Housing between the chain room and motor of a 1,000 kg hoist; indoors, oil mist; 12,000 a year. Positions in mm are (across, up) from the middle of the 280x198 barrel, and depth from the gear housing's joint.

- Gear housing: M8 screws (-97, ±55), (101, ±50); 8 mm dowels (66, 74), (-115, -24).
- Axis (14, 0): liftwheel bearing 62x14, depth 1, 14 kN; rotor bearing 42x12, depth 38; 140 stator core from depth 57, 146 shell from 63; four M5 screws at radius 76, from 35°.
- Chain stripper's 12 mm pins, 15 deep: (14, -44.5), (14, -88); 10.4 kN each.
- Chain guide: 96 across, about (14, 0); it ends 0.2 short of the joint, and this housing's ribs back it.
- Suspension: seat 81 up; M10 screw at -14.2, depth 11, reaching 20 in; 17.5 kN.
- Cover, depth 63: M6 screws (±86, ±82).
- M20 cord glands underneath: 18 and 48, depth 45.
- Wire grommet 26.5, in a 27 hole: (110, 0).
- Depth 38: transformer feet 48x56 about (-94, 0), the terminal strip's 70 mm spacers (-82, ±63.5), eight wiring screws.

The liftwheel's bearing, the rotor's bearing and the stator need one common axis, so a single part carries all three, and their seats are bored after casting. At 12,000 a year a die pays: it forms the ribs and bosses in A380 and leaves only seats, faces and holes to cut. The outside is powder coated.

A 4.5 mm web separates the chain room from the motor, with a bearing hub on each side of it. The outer wall is about 5 mm. Ribs tie the liftwheel's hub to the 19 mm bosses for the stripper's pins, where 10,400 / (12 x 15) = 58 MPa bears on each bore.

The stator's register is 6.5 mm deep. The core enters by 6 mm, and the other 0.5 mm takes up the tolerance of its length.

The suspension's M10 thread is 23 mm deep, so the screw holds over its full 20 mm. Aluminium threads are weaker than the screw, hence two diameters.

The part in build123d (millimetres):

```python
"""Motor housing. X runs across and Y up from the barrel's middle; Z is the brief's depth plus 20, so the joint lies at Z = 20. Names that end in _X count along Z, those in _Y along X, and those in _Z along Y."""

import math
from collections import namedtuple
from build123d import *

HALF_WIDTH, HALF_HEIGHT, FLANK_R, CORNER_R = 140, 99, 110, 50
JOINT = 20  # the housings part beside the chain's room, which lies near the middle of the weight
MOTOR_FACE = JOINT + 63
SKIN_DRAFT = 0.5
RIM = 5
RIB = 3.4
WELL_DRAFT = 1.2
ROOM_DRAFT = 1.5
SHALLOW_DRAFT = 2.2
STOCK, BORE_STOCK = 0.5, 0.3  # left to machine on cast faces and in cast bores
CAST_R = 1
CORE_R = 0.8
ROOM_R = 2.3
LEAD_IN = 0.6
WELL_END = -JOINT
MOTOR_WEB = 40
WEB_T = 4.5
WEB = MOTOR_WEB + WEB_T
COVER_SCREWS = [(y, z) for y in (-86, 86) for z in (-82, 82)]
TIE_SCREWS = [(y, side * z) for y, z in ((-97, 55), (101, 50)) for side in (-1, 1)]
HOUSING_DOWELS, HEAD_SEAT = [(66, 74), (-115, -24)], WEB - STOCK
DUCT = (110, 0)
DUCT_HOLE = 27
WIRE = 7.9
PITCH = 22
POCKETS = 4
DRIVE_Y = 14  # the motor lies on one side of the hook, and the gearing and the transformer on the other
UPRIGHT_R = (PITCH - WIRE) / 2 + (PITCH + WIRE) * math.sin(math.pi / POCKETS)
HOOK_Y = DRIVE_Y - UPRIGHT_R
GUIDE_R = 48
WELL_FLOOR = -94
ENTRY_R = 27
STRIPPER_PINS, STRIPPER_PIN_D, STRIPPER_PIN_LENGTH, PIN_BOSS_D = [(0, -44.5), (0, -88)], 12, 70, 19
DRIVE = (DRIVE_Y, 0)
BEARINGS = {6004: (20, 42, 12), 6007: (35, 62, 14), 6202: (15, 35, 11), 6207: (35, 72, 17), 6302: (15, 42, 13)}
PRESS = 0.02
WHEEL_SHOULDER = 21
ROTOR_BEARING_X = 58
WHEEL_PLAY = 0.3
STATOR_X = 77
STATOR_D = 140
STATOR_SCREW_R = 76
SUPPORT_TURN = -10
REGISTER_D, STACK_PLAY = STATOR_D + 0.04, 0.5  # each end of the core has room for one more lamination
TRANSFORMER = (-94, 0)
TRANSFORMER_HOLES = (56, 48)
BOSS_X = 58
STRIP = (-82, 0)
STRIP_HOLES = 127
HOUSING_EARTHS = [(-58, -72), (-64, 80), (116, 36)]
RIB_TOP = 64
SADDLES = [((98, 31), 25), ((56, 76), 65), ((-47, 73), 115), ((-28, -79), 70)]
GLAND_X, GLANDS_Y, GLAND_SEAT, GLAND_PAD = 65, (18, 48), -98, -92
ANCHOR = (80, -58)
ADAPTER_Z = 81
ADAPTER_ENDS = (-35, 42)
ADAPTER_WIDTH = 36
ADAPTER_SCREWS_X = (-24, 31)
COARSE = {3: (0.5, 2.5), 4: (0.7, 3.3), 5: (0.8, 4.2), 6: (1, 5), 8: (1.25, 6.8), 10: (1.5, 8.5), 16: (2, 14)}
CLEAR = {3: 3.4, 4: 4.5, 5: 5.5, 6: 6.6, 8: 9}
ADD, CUT, KEEP = Mode.ADD, Mode.SUBTRACT, Mode.INTERSECT
Holes = namedtuple("Holes", "d spots start end on", defaults=[Plane.XY])


def polar(r, angle, about=(0, 0)):
    return about[0] + r * math.cos(math.radians(angle)), about[1] + r * math.sin(math.radians(angle))


def around(r, count, start=0, about=(0, 0)):
    return [polar(r, start + 360 * k / count, about) for k in range(count)]


def beside(spot, offsets):
    return [(spot[0] + a, spot[1] + b) for a, b in offsets]


STATOR_BOSSES = around(STATOR_SCREW_R, 4, 45 + SUPPORT_TURN, DRIVE)
STRIP_SCREWS = beside(STRIP, around(STRIP_HOLES / 2, 2, 90))
TRANSFORMER_FEET = [(a * TRANSFORMER_HOLES[0] / 2, b * TRANSFORMER_HOLES[1] / 2) for a in (-1, 1) for b in (-1, 1)]
TRANSFORMER_SCREWS = beside(TRANSFORMER, [foot[::-1] for foot in TRANSFORMER_FEET])
BOSS_SCREWS = [*TRANSFORMER_SCREWS, *STRIP_SCREWS, *HOUSING_EARTHS, ANCHOR, *[spot for spot, _ in SADDLES]]


def disc(d, *spots):
    with BuildSketch() as sketch:
        with Locations(*(spots or [(0, 0)])):
            Circle(d / 2)
    return sketch.sketch


def oblong(x0, x1, y0, y1, r=0):
    with BuildSketch() as sketch:
        with Locations(((x0 + x1) / 2, (y0 + y1) / 2)):
            Rectangle(abs(x1 - x0), abs(y1 - y0))
        if r:
            fillet(sketch.vertices(), r)
    return sketch.sketch


def polygon(points, r=0):
    """Corners (x, y) with the radius r, or (x, y, radius)."""
    with BuildSketch() as sketch:
        Polygon(*[p[:2] for p in points], align=None)
        for x, y, radius in ((*p, r)[:3] for p in points):
            if radius:
                fillet(sketch.vertices().sort_by_distance((x, y))[0], radius)
    return sketch.sketch


def bar(start, end, width=RIB):
    """A stripe with round ends about two places."""
    with BuildSketch() as sketch:
        SlotCenterPoint((Vector(start) + Vector(end)) / 2, end, width)
    return sketch.sketch


def lug(d, spot):
    """A boss or rib that runs out into the barrel's wall."""
    middle = math.copysign(HALF_WIDTH - FLANK_R, spot[0])
    return bar(spot, polar(25, math.degrees(math.atan2(spot[1], spot[0] - middle)), spot), d)


def rooms(whole, *walls, r=ROOM_R):
    """What the walls leave of a sketch, with rounded corners."""
    with BuildSketch() as left:
        add(whole)
        for wall in walls:
            add(wall, mode=CUT)
    rounded = []
    for face in left.faces():
        edges = face.outer_wire().order_edges()
        corners = [b @ 0 for a, b in zip([edges[-1], *edges], edges) if (a % 1).cross(b % 0).length > 0.01]
        rounded.append(face.fillet_2d(r, [face.vertices().sort_by_distance(corner)[0] for corner in corners]))
    return Sketch(rounded)


def arch(r, bottom, middle=0):
    """A half circle on straight legs."""
    with BuildSketch() as sketch:
        with BuildLine():
            Polyline((middle - r, 0), (middle - r, bottom), (middle + r, bottom), (middle + r, 0))
            ThreePointArc((middle + r, 0), (middle, r), (middle - r, 0))
        make_face()
    return sketch.sketch


def outline(inset=0):
    """The barrel's section: flat top and bottom, round flanks, blended corners."""
    flank_y, corner_z = HALF_WIDTH - FLANK_R, HALF_HEIGHT - CORNER_R
    angle = math.degrees(math.asin(corner_z / (FLANK_R - CORNER_R)))
    corner = polar(FLANK_R - CORNER_R, angle, (flank_y, 0))
    blend = [polar(CORNER_R - inset, a, corner) for a in (angle, (angle + 90) / 2, 90)]
    with BuildSketch() as sketch:
        with BuildLine():
            for s in (1, -1):
                upper, lower = [(s * y, s * z) for y, z in blend], [(s * y, -s * z) for y, z in blend]
                ThreePointArc(*lower[::-1])
                ThreePointArc(lower[0], (s * (HALF_WIDTH - inset), 0), upper[0])
                ThreePointArc(*upper)
                Line(upper[2], (-upper[2][0], upper[2][1]))
        make_face()
    return sketch.sketch


def prism(sketch, start, end, mode=ADD, draft=0, on=Plane.XY):
    """Extrudes a sketch from start to end; with draft it narrows on the way."""
    faces = [face if face.normal_at().Z > 0 else -face for face in sketch.faces()]
    body = extrude(faces, abs(end - start), taper=draft, mode=Mode.PRIVATE)
    if end < start:
        body = body.mirror(Plane.XY)
    add(body.moved(on.offset(start).location), mode=mode)


def hollow(sketch, mouth, floor, angle, r=CAST_R, hump=None):
    """Cast pockets: drafted from the mouth, and filleted round the floor and round a hump that stands in them."""
    pockets = []
    for face in sketch.faces():
        with BuildPart() as part:
            prism(face, mouth, floor)
            draft(part.faces().filter_by(Plane.XY, reverse=True), Plane((0, 0, mouth), z_dir=(0, 0, floor - mouth)), angle)
            if hump:
                add(hump, mode=CUT)
                if seam := [edge for edge in part.edges(Select.NEW) if abs(edge.center().Z - floor) > 0.1]:
                    fillet(seam, 1.4 * r)
            fillet(part.edges().filter_by_position(Axis.Z, floor - 0.01, floor + 0.01), r)
        pockets.append(part.solid())
    return Part(pockets)


def turned(points, mode=ADD, spots=((0, 0),), on=Plane.XY):
    """Revolves a profile of (radius, z) about Z, or about each of some places."""
    body = revolve(Plane.XZ * polygon(points), Axis.Z, mode=Mode.PRIVATE)
    add([body.moved(on.location * Pos(spot)) for spot in spots], mode=mode)


def slope(angle):
    return math.tan(math.radians(angle))


def boss(d, spots, foot, top, draft=SHALLOW_DRAFT):
    """Round cast bosses, d across at the top and filleted at the foot."""
    r, under = d / 2 + abs(top - foot) * slope(draft), foot - math.copysign(1, top - foot)
    turned([(0, under), (r + CAST_R, under), (r + CAST_R, foot), (r, foot, CAST_R), (d / 2, top), (0, top)], spots=spots)


def rib(start, end, foot, top, width=RIB):
    """A cast rib between two places, drafted, rounded and filleted at its foot."""
    run, r, under = Vector(end) - Vector(start), width / 2 + abs(top - foot) * slope(3), foot - math.copysign(1, top - foot)
    side = [(r + CAST_R, under, 0), (r + CAST_R, foot, 0), (r, foot, CAST_R), (width / 2, top, 0.35 * width)]
    across = Plane(start, Vector(0, 0, 1).cross(run), run)
    prism(polygon(side + [(-a, z, radius) for a, z, radius in side[::-1]]), 0, run.length, on=across)


def bored(*sets):
    """This and the features below build the metal that is taken away."""
    for d, spots, start, end, on in sets:
        prism(disc(d, *spots), start, end, on=on)


def seated(*sets):
    """Bores with a lead-in."""
    for d, spots, start, end, on in sets:
        lead = start + math.copysign(LEAD_IN, end - start)
        turned([(0, start), (d / 2 + LEAD_IN, start), (d / 2, lead), (d / 2, end), (0, end)], ADD, spots, on)


def cored(*sets, corner=0):
    """Holes as cast, drafted and with stock to machine."""
    for d, spots, start, end, on in sets:
        r, way = d / 2 - BORE_STOCK, math.copysign(STOCK, end - start)
        turned([(0, start - way), (r, start - way), (r - abs(end - start) * slope(SHALLOW_DRAFT), end - way, corner), (0, end - way)], ADD, spots, on)


def cored_blind(*sets):
    cored(*sets, corner=CORE_R)


def stepped_core(shanks):
    """The pin that cores the room for an M6 screw's shank, and under it a lead for the tap drill."""
    return shanks, shanks._replace(d=COARSE[6][1], start=shanks.end, end=shanks.end + math.copysign(13, shanks.end - shanks.start))


def tap_drill(holes):
    """The drilled holes under blind threads: three pitches deeper."""
    pitch, drill = COARSE[holes.d]
    return holes._replace(d=drill, end=holes.end + math.copysign(3 * pitch, holes.end - holes.start))


def ream_drill(holes):
    return holes._replace(d=round(holes.d) - 0.2, end=holes.end + math.copysign(1, holes.end - holes.start))


def drilled(*sets, angle=140):
    """Blind holes that end in the drill's point."""
    for d, spots, start, end, on in sets:
        turned([(0, start), (d / 2, start), (d / 2, end), (0, end + math.copysign(d / 2 * slope(90 - angle / 2), end - start))], ADD, spots, on)


def tapped(*sets):
    bored(*sets)
    drilled(*map(tap_drill, sets))


def reamed(*sets):
    bored(*sets)
    drilled(*map(ream_drill, sets))


def faced(*levels):
    """Cuts a casting back to two levels."""
    prism(outline(-10), *levels, KEEP)


def skin(end, inset=0):
    """The barrel from the joint to one end, with stock on both faces."""
    way = math.copysign(STOCK, end)
    with BuildPart() as part:
        prism(outline(inset), JOINT - way, end + way, draft=SKIN_DRAFT)
    return part.part


SEAT_HALF, SEAT_ENDS, SEAT_CORNER = ADAPTER_WIDTH / 2 + 0.2, (ADAPTER_ENDS[0] - 0.3, ADAPTER_ENDS[1] + 0.3), 6.5  # the adapter's milled seat
WELL_R = GUIDE_R + 1.2
SCREW_BOSS_D = 18
SUSPENSION_DEPTH = 23
NUT_ROOM = WELL_R - UPRIGHT_R


def over_hook(half, low, high=110, r=0):
    return oblong(HOOK_Y - half, HOOK_Y + half, low, high, r)


def well(wall=0):
    """The room of the liftwheel, and over it that of the hook's nut."""
    return arch(WELL_R + wall, WELL_FLOOR - 0.9 - 3 * wall, DRIVE_Y) + over_hook(NUT_ROOM + wall, 0, ADAPTER_Z + 8 + 3 * wall)


def joint_notches(side):
    """The suspension's pocket above and, in the gear housing, the chain's opening below; open to the joint"""
    notches = [(over_hook(NUT_ROOM, ADAPTER_Z + BORE_STOCK, r=ROOM_R), SEAT_ENDS[side > 0] + side * 1.5)]
    if side < 0:
        notches.append((oblong(DRIVE_Y - WELL_R, DRIVE_Y + WELL_R, -110, -70, ROOM_R), WELL_END))
    return [hollow(plan, JOINT - side * STOCK, floor, WELL_DRAFT, CORE_R) for plan, floor in notches]


def joint_plan():
    """What is open in a housing's joint face: the well, and pockets between bosses and ribs"""
    spots = TIE_SCREWS + HOUSING_DOWELS
    ribs = [bar(DRIVE, spot) for spot in (HOUSING_DOWELS[0], *TIE_SCREWS[2:])] + [bar((y, z), (HOOK_Y, z)) for y, z in TIE_SCREWS[:2]] + [lug(RIB, spot) for spot in spots]
    return outline(RIM) - [well(RIB), disc(15.5, *spots), *ribs] + well()


def well_ribs(width):
    """They brace a liftwheel bearing's hub and the bosses of the stripper's pins, and back the chain guide"""
    (_, upper), lower = STRIPPER_PINS
    ribs = [((-WELL_R - 1, upper), (WELL_R + 1, upper)), *[((0, 0), polar(WELL_R + 1, angle)) for angle in (0, 50, 180)]]
    ribs += [((y, upper), end) for y in (-ENTRY_R, ENTRY_R) for end in ((y / 3, 0), lower)]
    return [*[bar(*beside(DRIVE, ends), width) for ends in ribs], disc(PIN_BOSS_D, *beside(DRIVE, STRIPPER_PINS))]


def suspension_thread(side):
    return Holes(10, [(ADAPTER_SCREWS_X[side > 0], HOOK_Y)], ADAPTER_Z, ADAPTER_Z - SUSPENSION_DEPTH, Plane.ZX)


def suspension_core(side):
    return tap_drill(suspension_thread(side))._replace(start=ADAPTER_Z + 2)


SCREW_BOSS_FOOT = tap_drill(suspension_thread(1)).end - 4


def suspension_cuts(side):
    prism(oblong(*SEAT_ENDS, HOOK_Y - SEAT_HALF, HOOK_Y + SEAT_HALF, SEAT_CORNER), ADAPTER_Z, HALF_HEIGHT, on=Plane.ZX)
    tapped(suspension_thread(side))


MOTOR_HOUSING = dict(
    wheel_seat=Holes(BEARINGS[6007][1] - PRESS, [DRIVE], JOINT, WHEEL_SHOULDER + BEARINGS[6007][2] + WHEEL_PLAY),
    wheel_relief=Holes(57, [DRIVE], WHEEL_SHOULDER + BEARINGS[6007][2], ROTOR_BEARING_X - 2),
    shaft_way=Holes(37, [DRIVE], ROTOR_BEARING_X, ROTOR_BEARING_X - 4),
    rotor_seat=Holes(BEARINGS[6004][1], [DRIVE], ROTOR_BEARING_X + BEARINGS[6004][2], ROTOR_BEARING_X),
    stator_seat=Holes(REGISTER_D, [DRIVE], MOTOR_FACE, STATOR_X - STACK_PLAY),
    ties=Holes(CLEAR[8], TIE_SCREWS, JOINT, WEB + 1),
    head_seats=Holes(13.5, TIE_SCREWS, WEB + 2, HEAD_SEAT),
    dowels=Holes(8.05, HOUSING_DOWELS, JOINT, JOINT + 19),
    stripper_pins=Holes(STRIPPER_PIN_D - PRESS, beside(DRIVE, STRIPPER_PINS), JOINT, STRIPPER_PIN_LENGTH / 2),
    stator_screws=Holes(5, STATOR_BOSSES, MOTOR_FACE, MOTOR_FACE - 14),
    cover_shanks=Holes(8, COVER_SCREWS, MOTOR_FACE, MOTOR_FACE - 5),
    cover_screws=Holes(6, COVER_SCREWS, MOTOR_FACE - 5, MOTOR_FACE - 18.5),
    boss_tops=Holes(12, BOSS_SCREWS, BOSS_X + 1, BOSS_X),
    boss_screws=Holes(4, BOSS_SCREWS, BOSS_X, BOSS_X - 10),
    gland_seats=Holes(28, [(GLAND_X, y) for y in GLANDS_Y], -HALF_HEIGHT, GLAND_SEAT, Plane.ZX),
    glands=Holes(20, [(GLAND_X, y) for y in GLANDS_Y], GLAND_SEAT, GLAND_PAD + 2, Plane.ZX),
)
MOTOR_CORES = [*stepped_core(MOTOR_HOUSING["cover_shanks"]), Holes(COARSE[5][1], STATOR_BOSSES, MOTOR_FACE, MOTOR_FACE - 11), Holes(8, [(DRIVE_Y, -37.5)], WEB, MOTOR_WEB - 1)]
MOTOR_BACK_CORES = [Holes(10, COVER_SCREWS, MOTOR_WEB - 1, MOTOR_WEB + 19.5), Holes(7.6, STATOR_BOSSES, MOTOR_WEB - 1, MOTOR_WEB + 24.5),
                    *[Holes(STRIPPER_PIN_D, [spot], JOINT, MOTOR_WEB + past) for spot, past in zip(beside(DRIVE, STRIPPER_PINS), (-3, 1))]]


def behind_screw_boss():
    """Two pockets, one on each side of the stator's ring."""
    return rooms(over_hook(7, 52, ADAPTER_Z - 3), disc(STATOR_D + 8.5, DRIVE) - disc(STATOR_D - 5.5, DRIVE), r=1.5)


def motor_housing_casting():
    holes, mouth = MOTOR_HOUSING, MOTOR_FACE + STOCK
    pad = polygon([(GLANDS_Y[0] - 12, GLAND_PAD), (GLANDS_Y[0] - 32, -110), (COVER_SCREWS[2][0], -110), (COVER_SCREWS[2][0], GLAND_PAD)])
    *low_ribs, high_rib = [bar(DRIVE, polar(170, angle, DRIVE)) for angle in (12, 85, 255, 339)]
    high_walls = [disc(STATOR_D + 5.5, DRIVE), disc(10.5, *STATOR_BOSSES), disc(13.4, *COVER_SCREWS), high_rib, pad]
    walls = high_walls + low_ribs
    hub = [disc(71, DRIVE), bar((HOOK_Y, SCREW_BOSS_FOOT + 9), (HOOK_Y, HALF_HEIGHT), SCREW_BOSS_D), bar(DRIVE, (HOOK_Y, SCREW_BOSS_FOOT + 9)), *well_ribs(RIB)]
    with BuildPart() as part:
        add(skin(MOTOR_FACE))
        # Stator ring, bearing hubs, ribs and bosses
        add(hollow(rooms(outline(RIM), *high_walls), mouth, RIB_TOP, ROOM_DRAFT), mode=CUT)
        add(hollow(rooms(outline(RIM), *walls), mouth, SEAT_ENDS[1] + 6, ROOM_DRAFT), mode=CUT)
        add(hollow(rooms(outline(RIM), *walls, over_hook(NUT_ROOM + RIB, 0)), mouth, WEB, ROOM_DRAFT), mode=CUT)
        add(hollow(disc(STATOR_D - 2.5, DRIVE), mouth, WEB, ROOM_DRAFT), mode=CUT)
        add(hollow(behind_screw_boss(), SEAT_ENDS[1] + 6, MOTOR_WEB + 0.5, 4, CORE_R), mode=CUT)
        add(hollow(rooms(joint_plan(), *hub), JOINT - STOCK, MOTOR_WEB, ROOM_DRAFT, CORE_R), mode=CUT)
        boss(64, [DRIVE], WEB, ROTOR_BEARING_X + 1.5)
        boss(50, [DRIVE], ROTOR_BEARING_X + 1.5, holes["rotor_seat"].start)
        for angle in range(-30, 270, 60):
            rib(polar(30, angle, DRIVE), polar(70, angle, DRIVE), WEB, WEB + 7)
        boss(8.4, BOSS_SCREWS, WEB, BOSS_X + STOCK)
        add(joint_notches(1), mode=CUT)
        prism(disc(DUCT_HOLE, DUCT), MOTOR_WEB, WEB, CUT, 4)
        with BuildPart(mode=CUT):
            cored_blind(*[holes[name] for name in ("wheel_seat", "wheel_relief", "rotor_seat", "dowels")], suspension_core(1), *MOTOR_CORES, *MOTOR_BACK_CORES)
            cored(holes["shaft_way"], holes["stator_seat"], holes["ties"])
    return part.part


holes = MOTOR_HOUSING
with BuildPart() as part:
    add(motor_housing_casting())
    faced(JOINT, MOTOR_FACE)
    with BuildPart(mode=CUT):
        suspension_cuts(1)
        seated(holes["wheel_seat"], holes["rotor_seat"], holes["stator_seat"])
        bored(*[holes[name] for name in ("shaft_way", "ties", "cover_shanks", "head_seats", "boss_tops", "gland_seats", "glands")])
        tapped(holes["stator_screws"], holes["cover_screws"], holes["boss_screws"])
        reamed(holes["dowels"], holes["stripper_pins"])

result = part.part
```
